Above z 30 the right wheel well of a robot vacuum is open, and one piece per robot, 100,000 a year, must close it and hold down the wheel's swinging arm; the datum is the floor point under the robot's centre, x right, y forward, z up. The well's rim spans x 91.75 to 111.85, y −21.25 to 63.55 round the arm, and x 110.25 to 133.55, y −38.75 to 38.75 round the tyre. The 67 mm tyre spans x 112 to 132 about y 0, z 33.5; the arm turns 19° about y 46, z 30 on journals of 28 mm (x 88 to 92.5) and 9 mm (x 112 to 116), its drum must stop at z 52 under up to 21 N, and a horn and a striker on it rise to z 68. The chassis offers three screw bosses at (101, −26.5), (101, 68.8) and (121, 47), its 12 mm pillar at (141, −37.5) rises beside the well to z 61.5, the top shell begins at z 69.8, a spring pulls 3.8 N from (105.4, −14) at z 64.5, and a 13 × 7 × 5 mm switch must sense the dropped wheel.

Height is tight: the tyre's top is at 67 mm and the shell at 69.8. Moulded ABS with a 1.5 mm wall leaves 0.8 mm over the tyre and 0.5 mm under the shell. The heights of hood, chassis and shell can together vary by about 0.4 mm, so a roof 1.2 mm over the tyre, with only 0.1 mm under the shell, could press on the shell. Over the arm the roof drops to 59.5 mm, which makes room for spring and switch.

Half-round saddles, 0.24 mm larger than the journals, close over the arm, so three screws hold hood and arm together. A rib under the roof ends at z 52 as the upper stop.

Horn and striker pass through one stepped slot. Its rear edge catches the striker at 19°, so no separate lower stop is needed. The switch sits beside the slot on a peg and a screw; at full drop the striker presses it by about 1.7 mm.

The spring loops round a 4.4 mm post. Its pull acts 5 mm above the roof: 3.8 × 5 / 8.2 = 2.3 MPa, so the post won't creep noticeably. A screw in its top keeps the loop on.

CAD program (CadQuery, mm):

```python
"""Right wheel hood."""

from math import acos, atan2, cos, degrees, hypot, radians, sin, tan
import cadquery as cq

WALL = 2
DRAFT = 1
TOP = 78
PILLARS = [(141, -37.5), (54, -49.5), (59.5, -131), (72, 104)]
WELL_D = 8.6
BIG_CLEAR = 3.2
PILOT = 1.8
BOSS = 4.6
SWITCH_HOLES = (3.25, -5)
WHEEL_D = 67
WHEEL_W = 20
WHEEL_X = 112
AXLE_Z = WHEEL_D / 2
PIVOT_Y, PIVOT_Z, DROP = 46, 30, 19  # the pivot lies low, so that traction doesn't swing the arm down
CASE_X = 92.5
CASE_SPLIT = 11.5
CASE_WALL = 1.8
COLLAR_D = 28
TRUNNION_D = 9
OUTPUT_LOBE = 16.5
HOOD_ROOF, HOOD_WALL, HOOD_SCREWS = 58, 1.5, [(101, -26.5), (101, 68.8), (121, 47)]
HOOD_TIES = (4, -4, -7)
HORN_Z = 64.5
HORN_T = 2.8
STRIKER_V = 4.5
ANCHOR_Y = -14
ANCHOR_D = 4.4
DROP_SWITCH = (95, 37.8)
SPRING_LINE = CASE_X + CASE_SPLIT + HORN_T / 2


def slope(angle):
    return tan(radians(angle))


def block(x0, x1, y0, y1, z0, z1, radius=0):
    """An upright block with rounded corners; it narrows on the way up."""
    sketch = cq.Sketch().rect(x1 - x0, y1 - y0)
    if radius:
        sketch = sketch.vertices().fillet(radius)
    return (
        cq.Workplane("XY", origin=((x0 + x1) / 2, (y0 + y1) / 2, z0))
        .placeSketch(sketch)
        .extrude(z1 - z0, taper=0.5)
    )


def post(d, z0, z1, at, draft=DRAFT):
    """A round post from z0 to z1, up or down; it narrows on the way."""
    plane = "XY" if z1 > z0 else "YX"
    return cq.Workplane(plane, origin=(*at, z0)).circle(d / 2).extrude(abs(z1 - z0), taper=draft)


def cored(d, z0, z1, at, lead=0.3):
    """A hole from its mouth at z0 down to z1, with a lead-in chamfer and draft for its core pin."""
    return (
        cq.Workplane("XZ", origin=(*at, 0))
        .moveTo(0, z0)
        .lineTo(d / 2 + lead, z0)
        .lineTo(d / 2, z0 - lead)
        .lineTo(d / 2 - (z0 - z1) * slope(0.55), z1)
        .lineTo(0, z1)
        .close()
        .revolve(360, (0, 0), (0, 1))
    )


def body(grow, foot):
    x0, x1, x2, x3 = CASE_X - 0.75 - grow, WHEEL_X - 1.75 - grow, WHEEL_X - 0.15 + grow, WHEEL_X + WHEEL_W + 1.55 + grow
    box = block(x0, x2, -21.25 - grow, 63.55 + grow, foot, HOOD_ROOF + grow, 1.75 + grow)
    r, y = WHEEL_D / 2 + 0.8 + grow, 38.75 + grow  # leaves 0.5 under the top shell, whose height varies against the hood's
    knee = PIVOT_Z + 1
    touch = radians(degrees(atan2(knee - AXLE_Z, y) + acos(r / hypot(knee - AXLE_Z, y))))
    py, pz = r * cos(touch), AXLE_Z + r * sin(touch)
    side = (
        cq.Workplane("YZ", origin=(x1 - 1, 0, 0))
        .moveTo(py, pz)
        .lineTo(y, knee)
        .lineTo(y + 0.1, foot)
        .lineTo(-y - 0.1, foot)
        .lineTo(-y, knee)
        .lineTo(-py, pz)
        .threePointArc((0, AXLE_Z + r), (py, pz))
        .close()
        .extrude(x3 - x1 + 2)
    )
    return box.union(side.intersect(block(x1, x3, -50, 50, foot, TOP)))


# Covers wheel and arm
top = HOOD_ROOF + HOOD_WALL
hood = (
    body(HOOD_WALL, PIVOT_Z)
    .union(block(CASE_X - 3.8, CASE_X, PIVOT_Y - 16.3, PIVOT_Y + 16.3, PIVOT_Z, PIVOT_Z + 16, 1))
    .union(block(WHEEL_X, WHEEL_X + 3, PIVOT_Y - 6.6, PIVOT_Y + 7, PIVOT_Z, PIVOT_Z + 7, 1))
)
for (x, y), reach in zip(HOOD_SCREWS, HOOD_TIES):
    hood = hood.union(
        cq.Workplane("XY", origin=(x, y + reach / 2, PIVOT_Z))
        .slot2D(abs(reach) + 7, 7, 90)
        .extrude(WALL, taper=DRAFT)
    )
hood = hood.cut(body(0, PIVOT_Z - 0.5))

# Seats of the arm's collar and trunnion
for d, x0, x1 in ((COLLAR_D, CASE_X - 8, CASE_X + 1), (TRUNNION_D, WHEEL_X - 1, WHEEL_X + 5.2)):
    hood = hood.cut(cq.Workplane("YZ", origin=(x0, PIVOT_Y, PIVOT_Z)).circle(d / 2 + 0.12).extrude(x1 - x0))

hood = hood.cut(
    cq.Workplane("XY", origin=(0, 0, PIVOT_Z)).pushPoints(HOOD_SCREWS).circle(BIG_CLEAR / 2).extrude(WALL)
)
hood = hood.cut(post(WELL_D + 4.4, HOOD_ROOF, PIVOT_Z, PILLARS[0], 0.5))  # relief for the chassis's pillar

# Upper stop of the arm, anchor of its spring, seat of the drop switch
hood = hood.union(
    cq.Workplane("YX", origin=(CASE_X + 11, 0, HOOD_ROOF))
    .rect(1.8, 8)
    .extrude(HOOD_ROOF - (AXLE_Z + OUTPUT_LOBE + CASE_WALL + 0.22), taper=DRAFT)
)
anchor = (SPRING_LINE, ANCHOR_Y)
hood = hood.union(post(ANCHOR_D, top, HORN_Z + 1.5, anchor))
hood = hood.cut(cored(PILOT, HORN_Z + 1.5, HOOD_ROOF, anchor, 0.2))
screw, peg = [(DROP_SWITCH[0] + side * SWITCH_HOLES[0], DROP_SWITCH[1] + SWITCH_HOLES[1]) for side in (1, -1)]
hood = hood.union(post(BOSS, HOOD_ROOF, top - 5, screw))
hood = hood.cut(cored(PILOT, top, top - 5, screw))
hood = hood.union(post(2.1, top, top + 3, peg))

# Slot for horn and striker; its rear edge is the lower stop
stop = PIVOT_Y + STRIKER_V / cos(radians(DROP)) - (top - PIVOT_Z) * slope(DROP)
slot = (
    cq.Workplane("XY", origin=(0, 0, HOOD_ROOF))
    .polyline([
        (CASE_X, stop), (SPRING_LINE - 2, stop), (SPRING_LINE - 2, 31), (SPRING_LINE + 2, 31), (SPRING_LINE + 2, 54.2), (CASE_X, 54.2),
    ])
    .close()
    .extrude(HOOD_WALL)
)
result = hood.cut(slot)
```
